Please design the part that fixes a foot pedal to its shaft on a hospital machine's floor lock. The shaft is 22 mm in diameter and solid at this point, and a 6 mm spring pin passes through its axis. The pedal is an 8 mm steel plate that lies along the shaft and parallel to the pin, with treads on both sides of the shaft. The safety standard asks for 1,350 N on a tread, and the load acts 95 mm from the shaft's axis, so 128 N m has to pass in either direction. The pedal must come off for repair. It gets kicked and mopped. Output is 800 a year.

A short turned sleeve slides over the shaft, carries the pedal plate on its outside and is held by the pin. It is S235, so it welds well to the plate.

The bore is 22.1 mm, which goes on by hand. The outside is 32 mm, which leaves a wall of about 5 mm. The pin presses on that wall at a mean radius of 13.5 mm, so each side takes 128,000 / 27 = 4.7 kN. On 6 x 5 mm that is about 160 MPa, which S235 stands for a proof load; a thin tube wouldn't.

The sleeve is 44 mm long, to give the plate a weld of that length on each side and to keep it from rocking when a foot lands off centre. The 6 mm cross hole is drilled, and the bore cleared to 22.1 mm with an adjustable reamer, after welding, because the heat would distort both. The sleeve is powder-coated with the pedal, but with its bore and cross hole plugged: even a thin coat of 0.06 mm would take 0.12 mm off the bore, which has only 0.1 mm of play on the shaft. The bare bore is greased before it goes on, so that mop water doesn't rust it to the shaft.

The model, in build123d:

```python
"""Pedal hub."""

from build123d import *

RIGHT = (1, 0, 0)
BACK = (0, 1, 0)
UP = (0, 0, 1)
LEAD_IN = 0.5  # chamfer of shaft ends, bores and seats


def drilled(d, at, along, depth, blind=False, mouth=0):
    """A drilled hole, through `depth` of metal unless it is blind; mouth is the diameter of its countersink."""
    return dict(d=d, at=at, along=along, depth=depth, blind=blind, mouth=mouth)


def turned(outside, inside=(), threads=(), start=0, edge=LEAD_IN):
    """A turned piece along z: steps of (diameter, length) from `start` up; threads are (male, d, pitch, from, to)."""
    return dict(outside=outside, inside=inside, threads=threads, start=start, edge=edge)


CROSS_PIN_D = 6  # pedal, shaft, pins and stops bear 1350 N on the tread, as IEC 60601-1 asks
CROSS_D = 22
HUB_D = 32
HUB_LENGTH = 44
PEDAL_HUB = turned([(HUB_D, HUB_LENGTH)], [(CROSS_D + 0.1, HUB_LENGTH)], start=-HUB_LENGTH / 2)
PEDAL_HUB_HOLES = [drilled(CROSS_PIN_D, (0, -HUB_D / 2, 0), BACK, HUB_D)]


def at(x, y, z, way=UP, x_way=None):
    """A place whose z axis points along `way`."""
    return Plane((x, y, z), x_dir=x_way or (RIGHT if abs(way[0]) < 0.9 else BACK), z_dir=way).location


def spun(points):
    """The solid that a closed outline of (radius, z) sweeps about z."""
    return Solid.revolve(Face(Wire.make_polygon([(r, 0, z) for r, z in points])), 360, Axis.Z)


def drill(holes):
    """Cuts a table of holes into the piece that is being built."""
    for h in holes:
        r, depth, mouth = h["d"] / 2, h["depth"], max(h["mouth"], h["d"]) / 2
        wide, floor = h.get("seat", (h["d"], 0))
        points = [(0, -1), (mouth, -1)] + ([(mouth, 0), (wide / 2, mouth - wide / 2)] if mouth > r else []) + ([(wide / 2, floor), (r, floor)] if floor else [])
        if h["blind"] and "pitch" in h:  # the tap drill goes three pitches further
            core = r - h["pitch"] / 2
            points += [(r, depth), (core, depth), (core, depth + 3 * h["pitch"]), (0, depth + 3 * h["pitch"] + 0.6 * core)]
        elif h["blind"] and "ream" in h:  # the drill goes 0.5 further than the reamer
            points += [(r, depth), (r - 0.1, depth), (r - 0.1, depth + 0.5), (0, depth + 0.5 + 0.6 * (r - 0.1))]
        elif h["blind"]:
            points += [(r, depth), (0, depth + 0.6 * r)]
        else:
            points += [(r, depth + 1), (0, depth + 1)]
        add(at(*h["at"], h["along"]) * spun(points), mode=Mode.SUBTRACT)


def turned_outline(sizes):
    """The outside and the inside of a turned piece as (radius, z) from its lower end up; outer corners are chamfered, but not those of a groove."""
    length, lines = sum(step for _, step in sizes["outside"]), []
    for steps, way in ((sizes["outside"], 1), (sizes["inside"] or [(0, length)], -1)):
        z, line = sizes["start"], []
        groove = [0 < k < len(steps) - 1 and way * (steps[k - 1][0] - d) > 0 < way * (steps[k + 1][0] - d) for k, (d, step) in enumerate(steps)]
        for k, (d, step) in enumerate(steps):
            for end, other in ((0, k - 1), (1, k + 1)):
                drop = way * (d - steps[other][0]) / 2 if 0 <= other < len(steps) else 9
                edge = min(sizes["edge"], drop / 2, step / 4) if d and drop > 0 and not (0 <= other < len(steps) and groove[other]) else 0
                corner = [(d / 2 - way * edge, z + end * step), (d / 2, z + end * step + (edge if end == 0 else -edge))] if edge else [(d / 2, z + end * step)]
                line += corner[::-1] if end else corner
            z += step
        lines.append(line)
    return lines


sizes = PEDAL_HUB
holes = PEDAL_HUB_HOLES

outside, inside = turned_outline(sizes)
with BuildPart() as piece:
    with BuildSketch(Plane.XZ):
        Polygon(*outside, *inside[::-1], align=None)
    revolve(axis=Axis.Z)
    drill(holes)

result = piece.part
```
